On an outdoor switch, a copper stem turns in the neck of a housing. This part keeps rain out of the neck and limits how far the stem turns.

Heights are from the housing's roof, on the stem's axis:

- Neck: Ø55, top at 25.
- Fixed lug beside the neck: 6 wide, 10 high, reaching to radius 34.5, flanks leaning 3°.
- Stem: Ø29.8. An O-ring of 2 mm cord sits at 37, in a groove of Ø26.8. A blind hole Ø5.2, 5 deep, at 30 points away from the lug at mid-swivel.
- A terminal starts at 46.
- The part turns with the stem, is removable, and stops it against the lug after 100°.
- Stop load: 25 N·m.
- −40 to +40 °C.
- 1,800 a year.

A hood with a hollow, a boss and a notch is a casting's shape, and 1,800 a year repay a metal die. A356 fills it well and resists weather; the cap is painted.

The skirt, about Ø69, hangs over the neck to 2 mm above the roof, and the ceiling clears the neck by 1 mm. The boss takes the total height to 39 mm, which leaves 5 under the terminal. Its bore is machined to Ø30 to seal on the O-ring, with a cone from Ø31.2 at the mouth to lead the ring in. The cone alone would not save the ring: it stands Ø30.8 over its groove, and as the cap goes on it would be squeezed past the sharp edge of the set screw's hole, 1.5 to 6.5 mm above the ceiling. So a Ø20 ball cutter mills a dish round the hole's mouth in the bore. The ring bulges at most 0.4 mm into the dish, and the hole's edge lies 0.6 mm back. The dish runs out at 25°, as gently as the cone, 1.5 mm below the ring's groove, and its rim is brushed smooth. The rest of the bore stays Ø30, for its length keeps the cap from tilting when the skirt meets the lug.

A quarter of the skirt's lower 10 mm is left out, widened by 5° at each end, so the lug has 100° of travel. The notch's flanks lean 3° like the lug's. At the stop, 25 N·m at radius 32 presses 780 N on about 45 mm² of skirt, or 17 MPa. An M5 set screw opposite the notch enters the stem's hole and carries the torque. Its hole opens below the O-ring, so rain could seep along the thread to the neck; the screw is set in a thread sealant that lets it come out again.

CAD program (OpenSCAD, mm):

```openscad
// Rain cap. z = 0 is the skirt's rim, 2 mm above the housing's roof.
// HEAD_H (the roof), NECK_TOP and CAP_Z (the rim) are heights from the housing's foot.

$fn = 96;

DRAFT = 1.5;
SHUT_OFF = 3;  // draft where a die's core shuts on its cavity
BLEND = 2;
HEAD_H = 125;
NECK_TOP = 150;
STEM_D = 30;
CAP_D = 69;
CAP_Z = 127;
CAP_H = 32;
CAP_BOSS = [45, 7];
CAP_NOTCH = 10;
CAP_BORE = 58;
CAP_LIFT = 1;
CAP_HOLLOW = NECK_TOP + CAP_LIFT - CAP_Z;
CAP_LEAD_D = 31.2;  // the cone by which the cap's bore goes over the stem's O-ring
CAP_LEAD_L = 1.3;
CAP_SCREW_Z = 28;
CAP_SCREW_ANGLE = 45;
CAP_DISH_D = 20;  // the ball cutter that sets the screw hole's edge back from the bore
SWIVEL_LUG_W = 6;
SWIVEL_SPARE = 5;

top = CAP_H + CAP_BOSS[1];
run = 2 * BLEND;  // how far a section runs past the axis and the floor before it is trimmed
eps = 0.01;

// How far a drafted wall moves over that height.
function lean(height, angle = DRAFT) = height * tan(angle);

// A turned piece from its half section, as [radius, z], with blended corners and a sharp rim at the floor.
module turned(points, floor_z = 0) {
    rotate_extrude()
        intersection() {
            translate([0, floor_z]) square(CAP_D);
            offset(r = BLEND, $fn = 48) offset(delta = -BLEND)
                offset(r = -BLEND, $fn = 48) offset(delta = BLEND)
                    polygon(points);
        }
}

// What the die's core forms: the hollow over the neck, and a quarter of the skirt left out for the housing's lug.
module cap_room() {
    flank = SWIVEL_LUG_W / 2 - lean(CAP_Z - HEAD_H, SHUT_OFF);
    foot = CAP_BORE + 2 * lean(eps, SHUT_OFF);
    head = CAP_BORE - 2 * lean(CAP_NOTCH, SHUT_OFF);

    turned([
        [-run, -run],
        [CAP_BORE / 2 + lean(run), -run],
        [CAP_BORE / 2 - lean(CAP_HOLLOW), CAP_HOLLOW],
        [-run, CAP_HOLLOW]
    ], -eps);

    for (angle = [-SWIVEL_SPARE, SWIVEL_SPARE])
        rotate(angle)
            translate([flank - CAP_BORE / 2, flank - CAP_BORE / 2, -eps])
                linear_extrude(height = CAP_NOTCH + eps, scale = head / foot)
                    square(foot, center = true);
}

module cap_body() {
    r = CAP_D / 2;
    boss = CAP_BOSS[0] / 2;

    turned([
        [-run, -run],
        [r + lean(CAP_H / 2 + run), -run],
        [r - lean(CAP_H / 2), CAP_H],
        [boss, CAP_H],
        [boss - lean(CAP_BOSS[1]), top],
        [-run, top]
    ]);
}

// The bore for the stem, with its lead.
module stem_bore() {
    rotate_extrude()
        polygon([
            [0, -eps],
            [STEM_D / 2, -eps],
            [STEM_D / 2, CAP_HOLLOW - eps],
            [CAP_LEAD_D / 2, CAP_HOLLOW - eps],
            [CAP_LEAD_D / 2, CAP_HOLLOW],
            [STEM_D / 2, CAP_HOLLOW + CAP_LEAD_L],
            [STEM_D / 2, top + eps],
            [0, top + eps]
        ]);
}

difference() {
    cap_body();
    cap_room();
    stem_bore();
    translate([0, 0, CAP_SCREW_Z])  // tapped M5 for the set screw, which goes in with thread sealant
        rotate([0, 90, CAP_SCREW_ANGLE]) {
            cylinder(d = 5, h = CAP_D);
            // The dish: the hole's edge lies as far out as the lead's mouth, clear of the O-ring.
            translate([0, 0, CAP_LEAD_D / 2 - sqrt(pow(CAP_DISH_D / 2, 2) - pow(5 / 2, 2))])
                sphere(d = CAP_DISH_D);
        }
}
```
